Four identical push buttons on a drone's hand controller pass the finger's press to switches on a board deep inside. Design the button. Datum: its own axis, with z 0 at the controller's face.

- Hole in the face: 9 mm across, through a wall whose inner side is at z -1.5. A collar round it rises to z 0.4.
- The switch's plunger ends at z -8.5. It moves 0.25 mm, needs 1.6 N and springs back.
- The button must not fall out, nor hold its switch down at rest when tolerances add up.
- It must be easy to find with a thumb without looking.
- Total: 400,000 a year.

The switch already has the return spring, so the button only needs to be a loose plunger, trapped by its own shape. I mould it in ABS as a round cap 8.6 mm across, which leaves 0.2 mm all round in the hole. It stands 2 mm above the face, 1.6 mm above the collar, with a bevelled edge for the thumb.

A flange 10.6 mm across keeps it behind the face. It starts at z -1.8, leaving 0.3 mm to the wall, so the face can't press the button onto its switch.

The switch lies 8.5 mm down. A solid plug of that length would sink as it cools, so the cap is hollow with walls of about 1.2 mm. A central stem tapers from 2.6 to 2.3 mm and ends on the plunger. Everything is round, the long faces are drafted, and the mould parts at the flange.

The model, in CadQuery:

```python
"""Face button. Trapped under the face by its flange; z = 0 is the controller's face."""

import cadquery as cq

THICK = 1.5
KEY_PLAY = 0.3  # between the face's inner side and the flange, so that the face can't hold the switch down
KEY_D = 8.6
RADIO_Z, RADIO_T = -17.1, 1.6  # the controller's board
RADIO_TOP = RADIO_Z + RADIO_T

radius, flange, foot = KEY_D / 2, -THICK - KEY_PLAY, RADIO_TOP + 7

result = (
    cq.Workplane("XZ")
    .polyline([
        (0, 2), (radius - 0.6, 2), (radius - 0.05, 1.4), (radius, flange),
        (radius + 1, flange), (radius + 1, flange - 1.1),
        (radius - 1.15, flange - 1.1), (radius - 1.25, 0.7),
        (1.3, 0.7), (1.15, foot), (0, foot),
    ])
    .close()
    .revolve(360, (0, 0, 0), (0, 1, 0))
)
```
